To change a grinder's belt, the operator pushes a sprung lever down and latches it there. We need the latch piece. It hangs from an M8 screw on the lever and reaches down to a fixed M10 screw on the frame; with the lever latched, their centres are 138 mm apart. The spring then pulls the latch upward with about 130 N.

The operator swings it forward onto the fixed screw from behind, with one hand, after pushing the lever slightly too far. It must not slip off under load or vibration. A wave washer on the M8 screw brakes it, so that it stays where it is put. Grit and bare hands are to be expected. 300 a year.

A flat hook is enough for 130 N. It is laser cut from 3 mm S235 sheet, tumbled so that its edges do not cut fingers, and zinc plated.

The pivot hole is 8.3 mm, free on the M8 screw. The mouth is 12 mm wide for the 10 mm screw, so it is easy to find by feel. It opens to the front and rises at 35° towards its opening. The lever's pull therefore draws the screw down into the closed end, and the hook comes free only when the lever is pushed further down.

Behind the mouth 11 mm of metal remains. The pull is offset from that section, and bending plus tension there come to about 30 MPa. The hook tapers from a 15 mm radius at the mouth to 11 mm at the pivot. The mouth's outer corners are rounded by 0.6 mm.

The model, in CadQuery:

```python
"""Hook."""

from math import asin, atan2, cos, dist, pi, radians, sin
import cadquery as cq

SHEET = 3
HOOK_L = 138


def wrap(*wheels):
    """The area inside a band laid counter-clockwise round (x, y, radius) circles."""
    following = wheels[1:] + wheels[:1]
    ways = [atan2(b[1] - a[1], b[0] - a[0]) - radians(90) + asin((a[2] - b[2]) / dist(a[:2], b[:2])) for a, b in zip(wheels, following)]
    rim = lambda wheel, way: (wheel[0] + wheel[2] * cos(way), wheel[1] + wheel[2] * sin(way))
    shape = cq.Workplane("XY").moveTo(*rim(wheels[0], ways[-1]))
    for i, (a, b) in enumerate(zip(wheels, following)):
        turn = (ways[i] - ways[i - 1]) % (2 * pi)
        shape = shape.threePointArc(rim(a, ways[i - 1] + turn / 2), rim(a, ways[i])).lineTo(*rim(b, ways[i]))
    return shape.close()


# the mouth rises, so the screw stays in
mouth = (
    cq.Workplane("XY")
    .center(-15, 0)
    .slot2D(30 + 12, 12)
    .extrude(SHEET)
    .rotate((0, 0, 0), (0, 0, 1), -35)
    .translate((0, -HOOK_L, 0))
)

hook = (
    wrap((0, 0, 11), (2, -HOOK_L, 15))
    .extrude(SHEET)
    .cut(mouth)
    .edges("|Z")
    .edges(cq.selectors.BoxSelector((-14, 1 - HOOK_L, -1), (-12, 18 - HOOK_L, SHEET + 1)))
    .fillet(0.6)
    .faces(">Z")
    .workplane(origin=(0, 0, 0))
    .hole(8.3)
)

result = hook
```
